Two folded steel links carry a 110 kg mower in front of a boom. Each is a channel, open underneath, and when the mower hangs sideways the channel twists. Allow 0.5 kNm of twist per link, shocks included. Design the piece that stops it twisting.

Datum is the line between the link's two pivots, which are 205 mm apart. At each pivot a round boss, 35.8 mm in diameter, runs across the full width. The channel's sides are 4 mm thick, 88 mm apart inside, and reach down to z -25. Its top web, also 4 mm, has its outer face at z 36. Nothing may hang below the sides.

The links slope either way along their length in use, lean sideways with the mower, by 33° for instance, and stand out in the rain, so water must not collect. Two per machine, 80 a year.

An open channel is weak in torsion. With 4 mm walls its torsion constant is about 4,500 mm⁴, and 0.5 kNm would stress it to some 450 MPa. Closed underneath, it becomes a box enclosing about 4,800 mm², and the shear falls to 0.5 kNm / (2 × 4,800 × 4) = 13 MPa. So the piece is simply a floor, welded in along all four edges.

I laser-cut it from the same 4 mm thickness as the link, in S235. It is 87.8 mm wide, to drop between the sides, and 188.5 mm long, so that its upper edges butt on both bosses when it lies from z -20 to -16. The sides then stand 5 mm below it, which gives a ledge for the weld.

The closed box would hold rain. An 8 mm hole near each end, in the middle of the width, would drain it whichever way the link slopes along its length. But when the mower leans 33° sideways, water would stand 40 × tan 33° = 26 mm up the lower side before it reached them. So I cut off the floor's four corners instead, 15 mm along each edge, and leave the cuts unwelded, so that the lowest corner is always open. That leaves 57.8 mm of the floor's width on each boss, where the shear rises to 13 × 87.8 / 57.8 = 20 MPa.

CAD program (build123d, mm):

```python
"""Link floor. x runs along the link; the origin is the middle of the underside, midway between the pivots and 20 mm below their line."""

import math
from build123d import *

SHEET = 4
WELD_GAP = 0.2
LINK_L = 205
LINK_W = 96
LINK_BOSS_D = 36
LINK_FLOOR_Z = -20
LINK_DRAIN = 15  # cut off each corner, along both edges; the cuts stay unwelded and let the rain out

length = LINK_L - 2 * math.sqrt((LINK_BOSS_D / 2) ** 2 - (LINK_FLOOR_Z + SHEET) ** 2)
with BuildPart() as floor:
    with BuildSketch():
        Rectangle(length, LINK_W - 2 * SHEET - WELD_GAP)
    extrude(amount=SHEET)
    chamfer(floor.edges().filter_by(Axis.Z), LINK_DRAIN)

result = floor.part
```
